We need the arm that holds one driven wheel set of a robot and lets it follow the ground by 2° each way, 120 a year for left and right. Take x outward from the robot's middle and y backward from the axle. Two bearing seats at x 75 and 205, and a motor bracket at x 95, y 158.75, all face up 51.5 mm above the axle, each with M10 bolts 105 mm apart along y. A chain guard takes M5 screws at x 27, y -67 and 227. The hinge is a 20 mm square steel bar under the arm at y 300, from x 100 to 280. A spring presses down at x 275, y -110, round a 16 mm stem that passes through. The wheels start at x 238 and carry up to 680 N at x 355. The chain's length must not change as the arm moves.

Bearings and motor bolt to one flat plate, so the distance between the sprockets stays fixed however the arm swings. I cut it from 15 mm 6061-T6, which is thick enough to take the M10 threads directly. All holes go straight through, so the same piece turned over serves the other side.

Beside the wheels the outline stops at x 228, 10 mm short of them. An ear reaches out ahead of the inner wheel to the spring, with a 20 mm hole that lets the stem tilt. At the hinge the plate steps outward to cover the bar, which is held by two M8 screws and located by two 4 mm pins.

Two windows save about 0.9 kg. The wheel sits 165 mm outboard of the hinge's middle and twists the plate with up to 112 N m. As a couple on the strips beside the rear window, 152 mm apart, that is 740 N. In the 33 mm strip it gives about 51 MPa. The plate is narrowest at the other strip's rear end, where a 17 mm neck is left between the window's corner and the step at the hinge. If the neck takes the same moment, 740 N x 85 mm, it sees about 99 MPa, which is still under half the yield strength of about 240 MPa.

CAD program (CadQuery, mm):

```python
"""Swing arm. Drawn for the right side, with x and y from the middle of the axle line and z = 0 halfway through the plate, 59 mm above the axle; turned over, it serves the left."""

import cadquery as cq

SIDES = (1, -1)
CLEAR = {3: 3.4, 4: 4.5, 5: 5.5, 6: 6.6, 8: 9, 10: 11}
PIN_D = 4
BLOCK_BOLTS = 105
DRIVE_BLOCKS_X = (75, 205)
CHAIN_PITCH = 12.7
CHAIN_LINKS = 40
TEETH = 15
CHAIN_CENTRES = (CHAIN_LINKS - TEETH) / 2 * CHAIN_PITCH
MOTOR_Y = CHAIN_CENTRES
MOTOR_PAD_X = 95
GUARD_X = 27
GUARD_LINE = ((-50, 80), (-27, 57), (187, 57), (210, 80))
GUARD_SCREWS = [(GUARD_X, y) for y in (GUARD_LINE[0][0] - 17, GUARD_LINE[-1][0] + 17)]
ARM_T = 15
ARM_CORNER_R = 8
HINGE_Y = 300
HINGE_X = (100, 280)
HINGE_SCREWS_X = (135, 245)
HINGE_PINS_X = (155, 225)
ARM_LINE = ((4, -80), (180, -80), (250, -136), (301, -136), (301, -84), (228, -45), (228, 200), (HINGE_X[1], 260), (HINGE_X[1], 315), (HINGE_X[0], 315), (HINGE_X[0], 255), (4, 240))
ARM_WINDOWS = (((140, 12), (80, 114)), ((155, 180), (80, 170)))  # middle and size
SPRING_AT = (275, -110)
SPRING_HOLE = 20


def swing_arm_holes():
    """The drilled holes by diameter: threads for the bearings, the motor and the guard, then the hinge bar's screws and pins."""
    pairs = [*[(x, 0) for x in DRIVE_BLOCKS_X], (MOTOR_PAD_X, MOTOR_Y)]
    return {10: [(x, y + s * BLOCK_BOLTS / 2) for x, y in pairs for s in SIDES], 5: GUARD_SCREWS,
            CLEAR[8]: [(x, HINGE_Y) for x in HINGE_SCREWS_X], PIN_D: [(x, HINGE_Y) for x in HINGE_PINS_X]}


arm = cq.Workplane("XY").polyline(ARM_LINE).close().extrude(ARM_T / 2, both=True).edges("|Z").fillet(ARM_CORNER_R)
for middle, size in ARM_WINDOWS:
    window = cq.Workplane("XY").center(*middle).box(*size, ARM_T).edges("|Z").fillet(2 * ARM_CORNER_R)
    arm = arm.cut(window)
for d, points in {SPRING_HOLE: [SPRING_AT], **swing_arm_holes()}.items():
    arm = arm.faces(">Z").workplane(origin=(0, 0, 0)).pushPoints(points).hole(d)

result = arm
```
